Two levelling links on a palletizing robot have a pivot at each end. Every pivot needs a fixed pin that stands out from one side of its carrier, with the link's eye turning on it. 800 a year.

- Carrier: a boss 40 mm thick, bored 30 mm, its back face accessible.
- From the carrier's front face: a 13 mm spacer ring, two 32006 bearings with a ring between them (30 mm bore, 38 mm long together), a 1.25 mm tab washer with a 5 mm inner tab, and a 7 mm wide M30 × 1.5 locknut.
- A closed cap over the end leaves 63 mm from the carrier's face.
- Load: 5 kN across the pin at the bearings' middle, reversing.
- The links are fitted and changed on the standing robot, without a press. The fitter can reach only the threaded end while he tightens the nut.

No press on site means a sliding fit: the pin is 29.98 mm in a 30 mm bore, and the locknut clamps it. A head 56 mm across and 8 mm thick pulls against the carrier's back, and the spacer and bearing cones are squeezed against its front.

A sliding pin would turn with the nut, and the head is out of reach. So the threaded end has a 12 mm hexagon socket, 10 mm deep: one key holds the pin while a hook spanner turns the nut. A keyway 5.5 mm wide and 3 mm deep takes the washer's tab and locks the nut to the pin.

The bearings' middle lies 32 mm out, so 5 kN bends the pin by 160 N m, or 160,000 / 2,650 = 60 MPa. Turned 42CrMo4 carries that in reversal. The pin ends at 61 mm, beyond the nut and 2 mm inside the cap.

The model, in build123d:

```python
"""Link pin."""

import math
from collections import namedtuple
from build123d import *

LEAD = 0.8  # lead-in chamfers
PITCH = {3: 0.5, 4: 0.7, 5: 0.8, 6: 1, 8: 1.25, 10: 1.5, 12: 1.75, 14: 2, 16: 2, 20: 2.5, 24: 3}


def polar(r, angle, about=(0, 0)):
    return (about[0] + r * math.cos(math.radians(angle)), about[1] + r * math.sin(math.radians(angle)))


def circle_of(d, count, start=0, about=(0, 0)):
    return [polar(d / 2, start + 360 * k / count, about) for k in range(count)]


CENTRE = [(0, 0)]
Pivot = namedtuple("Pivot", "bore outer width cup cage fit spacer_d spacer_l seal_d seal_w eye cap_d cap_t screw screws apart", defaults=[0])
N7 = (-0.039, -0.009)
LINK = Pivot(30, 55, 17, 13, 52, N7, 38, 13, 52, 7, 50, 82, 8, 5, circle_of(67, 4, 45), 4)  # matched 32006 pair, back to back, overhung
LOCKNUT = {30: (45, 7), 50: (70, 11)}  # DIN 981 KM6 and KM10: diameter, width
TAB_WASHER = {30: (38, 49, 5), 50: (61, 74, 6)}  # DIN 5406 MB6 and MB10: ring, diameter over the tabs, width of a tab
TAB_WAY = 3
HOST_T = 40  # bosses that carry a link pin


def turned(profile):
    """A profile of (radius, z) revolved about Z."""
    with BuildPart() as form:
        with BuildSketch(Plane.XZ):
            with BuildLine():
                Polyline(*profile, close=True)
            make_face()
        revolve(axis=Axis.Z)
    return form.part


def ring(bore, d, z0, z1):
    return turned([(bore / 2, z0), (d / 2, z0), (d / 2, z1), (bore / 2, z1)])


def stepped(outside, inside=(), lead=0.5):
    """A turned profile from steps of (diameter, from, to) in rising z; every outer corner has a lead-in."""
    def side(steps, out):
        points = []
        for k, (d, z0, z1) in enumerate(steps):
            r = d / 2
            proud = [d and (not 0 <= n < len(steps) or out * (d - steps[n][0]) > 2 * lead) for n in (k - 1, k + 1)]
            points += [(r - out * lead, z0), (r, z0 + lead)] if proud[0] else [(r, z0)]
            points += [(r, z1 - lead), (r - out * lead, z1)] if proud[1] else [(r, z1)]
        return points
    return side(outside, 1) + (side(inside, -1)[::-1] if inside else [(0, outside[-1][2]), (0, outside[0][1])])


Cut = namedtuple("Cut", "kind way level points size depth", defaults=[9])
PORT_THREAD = 1.5  # a grease port is tapped so many diameters deep, and drilled on
WAYS = {"+X": (1, 0, 0), "-X": (-1, 0, 0), "+Y": (0, 1, 0), "-Y": (0, -1, 0), "+Z": (0, 0, 1), "-Z": (0, 0, -1)}


def places(way, level, points):
    """A place at each point of a face, with z out of the face."""
    k = "XYZ".index(way[1])
    return [Plane((*p[:k], level, *p[k:]), WAYS["+Y" if k == 0 else "+X"], WAYS[way]).location for p in points]


def cutter(cut):
    """What one feature takes away, below z = 0 (a face: above it)."""
    if cut.kind == "flat":
        return Solid.make_box(*cut.size, cut.depth, Plane((-cut.size[0] / 2, -cut.size[1] / 2, 0)))
    if cut.kind == "step":  # a flat that runs out from a shoulder: length, width, and the way that the shoulder faces
        long, wide, facing = cut.size
        return Solid.make_box(long, wide, cut.depth, Plane((0, -wide / 2, 0))).rotate(Axis.Z, facing)
    if cut.kind == "spigot":
        return ring(*cut.size, 0, cut.depth)
    if cut.kind == "slot":
        with BuildSketch() as slot:
            SlotOverall(max(cut.size), min(cut.size), rotation=90 * (cut.size[0] < cut.size[1]))
        return Solid.extrude(slot.face(), (0, 0, -cut.depth))
    r, end = cut.size / 2, -cut.depth
    if cut.kind == "spot":
        return Solid.make_cylinder(r, cut.depth)
    if cut.kind == "seat":
        return turned([(0, 0), (r + LEAD, 0), (r, -LEAD), (r, end), (0, end)])
    if cut.kind == "port":
        core, end = r - PITCH[cut.size] / 2, -PORT_THREAD * cut.size
        return turned([(0, 0), (r, 0), (r, end), (core, end), (core, -cut.depth), (0, -cut.depth - 0.6 * core)])
    if cut.kind in ("tap", "pin"):
        core, floor = (r - PITCH[cut.size] / 2, end - 2 * PITCH[cut.size]) if cut.kind == "tap" else (r - 0.1, end - 1)
        return turned([(0, 0), (r, 0), (r, end), (core, end), (core, floor), (0, floor - core * math.tan(math.radians(20)))])
    return turned([(0, 0), (r, 0), (r, end), (0, end)])


def machine(cuts):
    """Takes the faces, seats and holes off the part that is being built."""
    for cut in cuts:
        tool = cutter(cut)
        add([tool.moved(place) for place in places(cut.way, cut.level, cut.points)], mode=Mode.SUBTRACT)


def pair_end(p):
    return p.spacer_l + 2 * p.width + p.apart


def journal(p, z=0):
    """The step of an overhung pin that carries two bearings, the tab washer and the locknut."""
    return (p.bore - 0.02, z + p.spacer_l, z + pair_end(p) + LOCKNUT[p.bore][1] + 3)


def journal_keyway(p, z=0):
    """For the washer's inner tab; it is open at the pin's end."""
    wide = TAB_WASHER[p.bore][2] + 0.5
    start, end = z + pair_end(p) - 4, journal(p, z)[2] + 4
    return Cut("slot", "+X", p.bore / 2, [(0, (start + end) / 2)], (wide, end - start), TAB_WAY)


LINK_PIN = stepped([(56, -HOST_T - 8, -HOST_T), (LINK.bore - 0.02, -HOST_T, journal(LINK)[2])], lead=1)
PIN_SOCKET, PIN_SOCKET_L = 12, 10  # a hexagon key in its threaded end holds a link pin against its locknut
LINK_PIN_CUTS = [Cut("sink", "+Z", journal(LINK)[2], CENTRE, PIN_SOCKET + 0.2, PIN_SOCKET_L + 4), journal_keyway(LINK)]

with BuildPart() as pin:
    add(turned(LINK_PIN))
    machine(LINK_PIN_CUTS)
    with BuildSketch(Plane.XY.offset(journal(LINK)[2])):
        RegularPolygon(PIN_SOCKET / 2, 6, major_radius=False)
    extrude(amount=-PIN_SOCKET_L, mode=Mode.SUBTRACT)

result = pin.part
```
